This closes a drone's slide-in battery and holds it in the craft. Origin: the case's open rear edge, on the middle plane, at its underside; y rearward.

- Case, 0.9 walls: 38.3 wide up to z 9, then 33.2 wide up to 21.4.
- Two cells, together 30 wide and 16.8 high, stick out to y 5.3.
- The craft's tail: 44.1 wide, corners of 7.5, ending at y 7. The cap continues it.
- Bay walls beside the narrow part, at x ±19.4, have windows from z 12.3 up. Their rear edges, at y -9.6, are undercut 15°. Behind y -6 these walls are cut away from z 9.8 up.
- Wedges on the case stop anything pressed inward there.

The pack weighs 88 g and must stay in during a 1 m fall, yet come out with finger and thumb, at most 10 N a side. It must not feed a flame. 60,000 a year.

Cap and latches are one moulding in flame-retardant PC-ABS, so there are no springs or pins to fit. It is welded to the case, and short lugs at the sides locate it first.

The body is a cup with mostly 0.9 walls inside the tail's outline. It leaves about 0.8 behind the cells.

Above z 10 the skin's two rear corners are cut free. Each is 1.25 thick at its foot, thins to about 1.0 at the top and acts as the spring, with a ridged button on the flank. A tongue runs forward from the button outside the case and ends in a barb that stands 1.0 beyond the bay's wall. The barb sits 14 ahead of the bend, so 5.4° moves it 14.1 x sin 5.4° = 1.3, enough to free it. I expect about 5 N on the button, to be tested.

The barb's rear face is undercut 15° like the window, so a pull draws it in deeper. One slide from above forms both latches.

The part in build123d (millimetres):

```python
"""Battery end cap. A cup with the case's section, inside the tail's skin. The skin's upper corners are cut free as latches.

Drawn in the craft's place: the brief's origin lies at (0, 54, 29.3) here, with the axes the same way round."""

import math
from build123d import *

WALL = 0.9  # cap and case
DRAFT = 0.7
GLUE_GAP = 0.06
HOOD = [(-80, 26.6, 47, 700, 2.4), (-75, 27.9, 49, 380, 2.8), (-68, 29.5, 51.6, 240, 3.6), (-58, 31.3, 54.8, 165, 4.2), (-48, 32.4, 57.6, 125, 4.2),
        (-38, 32.3, 59.8, 105, 4), (-28, 29.8, 61, 95, 4.2), (-18, 25.6, 61.7, 90, 4.5), (-9, 22.4, 62.1, 90, 4.8), (0, 21.9, 62.4, 90, 5),
        (21, 21.9, 62.7, 100, 4.8), (25, 21.9, 62.6, 100, 4.8), (29, 21.8, 61.3, 100, 5), (33, 21.8, 61.1, 100, 5), (53.5, 21.8, 61.3, 110, 4.8)]
TAIL_Y = 61
TAIL_R = 7.5
BAY_Y, BAY_Z, BAY_W, BAY_DRAFT, BAY_PLAY = (-19, 53.7), (29, 51), 19.45, 0.52, 0.3
PACK_W = 16.6
PACK_STEP_Z = 38.3
END_CAP_Y, END_CAP_LUG = 54, (17.2, 1.2)  # inner face and length of the lugs that set it in the case
LATCH_T = 1.25
LATCH_Z = 39.5
LATCH_FRONT = (48.6, 52.6)
WEB_Y = (51.8, 53.2)
TONGUE_X = (17.9, 18.25, 19.1)
BARB_Y = (41.2, 44.2)
BARB_Z = (42, 48)
BARB = 1
BARB_HOOK = 15
GRIP_Y, GRIP_D = (51, 53.1), 1.4  # ridges on a button
CUT, KEEP, ADD = Mode.SUBTRACT, Mode.INTERSECT, Mode.ADD


def tan(angle):
    return math.tan(math.radians(angle))


def both(half):
    """A closed outline from its left half."""
    return [*half, *((-p[0], *p[1:]) for p in reversed(half))]


def rect(u0, u1, v0, v1, r=0):
    return [(u0, v0, r), (u1, v0, r), (u1, v1, r), (u0, v1, r)]


def spot(along, u, v, level):
    return Vector(*{"z": (u, v, level), "x": (level, u, v), "y": (u, level, v)}[along])


def sketch(points, level, inset=0.0, along="z"):
    """A face square to an axis, from corners (u, v) or (u, v, radius), drawn in by inset."""
    flat = [Vector(*p[:2]) for p in points]
    sense = math.copysign(1, sum(a.cross(b).Z for a, b in zip(flat, flat[1:] + flat[:1])))
    corners = []
    for k, p in enumerate(flat):
        a, b = (p - flat[k - 1]).normalized(), (flat[(k + 1) % len(flat)] - p).normalized()
        p = p + Vector(-a.Y - b.Y, a.X + b.X) * (sense * inset / (1 + a.dot(b)))
        turn = math.atan2(a.cross(b).Z, a.dot(b))
        if len(points[k]) < 3 or not points[k][2]:
            corners.append([p])
            continue
        r = max(points[k][2] - inset * sense * math.copysign(1, turn), 0.1)
        run = r * math.tan(abs(turn) / 2)
        corners.append([p - a * run, p + (b - a).normalized() * (r / math.cos(turn / 2) - r), p + b * run])
    corners = [[spot(along, p.X, p.Y, level) for p in corner] for corner in corners]
    edges = []
    for corner, after in zip(corners, corners[1:] + corners[:1]):
        edges += [Edge.make_three_point_arc(*corner)] if len(corner) == 3 else []
        edges.append(Edge.make_line(corner[-1], after[0]))
    return Face(Wire(edges))


def prism(points, start, end, draft=0.0, inset=0.0, along="z"):
    """An outline drawn from start to end along an axis, narrowing by the draft."""
    first = sketch(points, start, inset, along)
    if not draft:
        return Solid.extrude(first, spot(along, 0, 0, end - start))
    return Solid.make_loft([first.outer_wire(), sketch(points, end, inset + abs(end - start) * tan(draft), along).outer_wire()], ruled=True)


def peg(u, v, start, end, d, draft=0.0, along="z"):
    """A round of diameter d at its end, which grows toward its start by the draft."""
    plane, length = Plane(spot(along, u, v, start), z_dir=spot(along, 0, 0, end - start)), abs(end - start)
    return Solid.make_cone(d / 2 + length * tan(draft), d / 2, length, plane) if draft else Solid.make_cylinder(d / 2, length, plane)


def pad(*outline, mode=ADD, **sizes):
    add(prism(*outline, **sizes), mode=mode)


def left_and_right(*features):
    return [*features, *(feature.mirror(Plane.YZ) for feature in features)]


def barb_tip():
    return BAY_W - (BAY_Y[1] - BARB_Y[1]) * tan(BAY_DRAFT) + BARB, BARB_Y[1]


def barb_face(x, play=0.0):
    """A place on a barb's undercut face, or on the window's edge behind it."""
    return x, BARB_Y[1] + play + (x - barb_tip()[0]) * tan(BARB_HOOK)


def pack_section():
    wide, low, top = BAY_W - BAY_PLAY, BAY_Z[0] + BAY_PLAY, BAY_Z[1] - BAY_PLAY
    return both([(wide, low, 2.3), (wide, PACK_STEP_Z, 1.2), (PACK_W, PACK_STEP_Z, 0.3), (PACK_W, top, 1.8)])


def pack(inset, start, end):
    """The case's outside, which tapers with the bay, or its like that much further in."""
    return prism(pack_section(), start, end, BAY_DRAFT, inset + (BAY_Y[1] - start) * tan(BAY_DRAFT), along="y")


def end_cap_skin(inset=0.0, draft=DRAFT):
    """The tail's outline from the buttons back, or its like that much further in; it has that inset at the latches' foot."""
    half, foot = HOOD[-1][1] + 0.25, BAY_Z[0] - 1
    return prism(both([(half, 40), (half, TAIL_Y, TAIL_R)]), foot, BAY_Z[1] + 1, draft, inset - (LATCH_Z - foot) * tan(draft))


def latch_hollow():
    """Parts the left latch from the wall round the cells."""
    return end_cap_skin(LATCH_T, -DRAFT) & prism(rect(PACK_W, 30, 30, 70), BAY_Z[1], LATCH_Z - 0.5, DRAFT)


def button_side_view(back):
    top = BAY_Z[1] - BAY_PLAY
    return [(LATCH_FRONT[1], LATCH_Z), (back, LATCH_Z + 0.02), (back, top), (LATCH_FRONT[0], top), (LATCH_FRONT[0], top - 0.4)]


def left_latch():
    """The button with its ridges, the web, and the tongue with its barb."""
    (root, tip, out), skin = TONGUE_X, HOOD[-1][1] + 0.25
    ridges = [peg(skin - 0.1, y, LATCH_Z - 1, BAY_Z[1], GRIP_D, DRAFT) for y in GRIP_Y]
    button = end_cap_skin().fuse(*ridges).cut(latch_hollow()) & prism(button_side_view(END_CAP_Y + 0.01), out, 30, along="x")
    barb_x, barb_y = barb_tip()
    plan = [(root, WEB_Y[1]), (tip, BARB_Y[0]), (out + 0.1, BARB_Y[0]), (barb_x, barb_y - 0.5), (barb_x, barb_y), barb_face(out), (out, WEB_Y[0]), (skin - 0.6, WEB_Y[0]), (skin - 0.6, WEB_Y[1])]
    return [button, prism(plan, BARB_Z[0] - 0.2, BARB_Z[1], 0.55) & prism(rect(0, 30, BARB_Z[0], 60), WEB_Y[1] + 0.1, BARB_Y[0] - 1, 0.55, along="y")]


low, top = BAY_Z[0] + BAY_PLAY, BAY_Z[1] - BAY_PLAY
lug_x, lug_l = END_CAP_LUG
with BuildPart() as cap:
    add(end_cap_skin())
    pad(rect(-30, 30, low, top), END_CAP_Y, TAIL_Y + 1, DRAFT, along="y", mode=KEEP)
    between_lugs = prism(rect(-lug_x, lug_x, 20, 60), END_CAP_Y - 2, TAIL_Y, DRAFT, along="y")
    add(pack(WALL + GLUE_GAP, END_CAP_Y + 0.1, END_CAP_Y - lug_l).cut(between_lugs))
    add(end_cap_skin(WALL) & prism(pack_section(), END_CAP_Y - 1, TAIL_Y, DRAFT, WALL, along="y") & between_lugs, mode=CUT)
    corner = end_cap_skin(WALL) & prism(rect(BAY_W - BAY_PLAY, 30, low + WALL, PACK_STEP_Z - WALL), END_CAP_Y - 1, TAIL_Y, DRAFT, along="y")
    slit = prism(rect(PACK_W + 0.14, 30, PACK_STEP_Z, LATCH_Z), END_CAP_Y - 1, TAIL_Y + 1, DRAFT, along="y")
    add(left_and_right(corner, slit, latch_hollow()), mode=CUT)
    add(left_and_right(*left_latch()))

result = cap.part
```
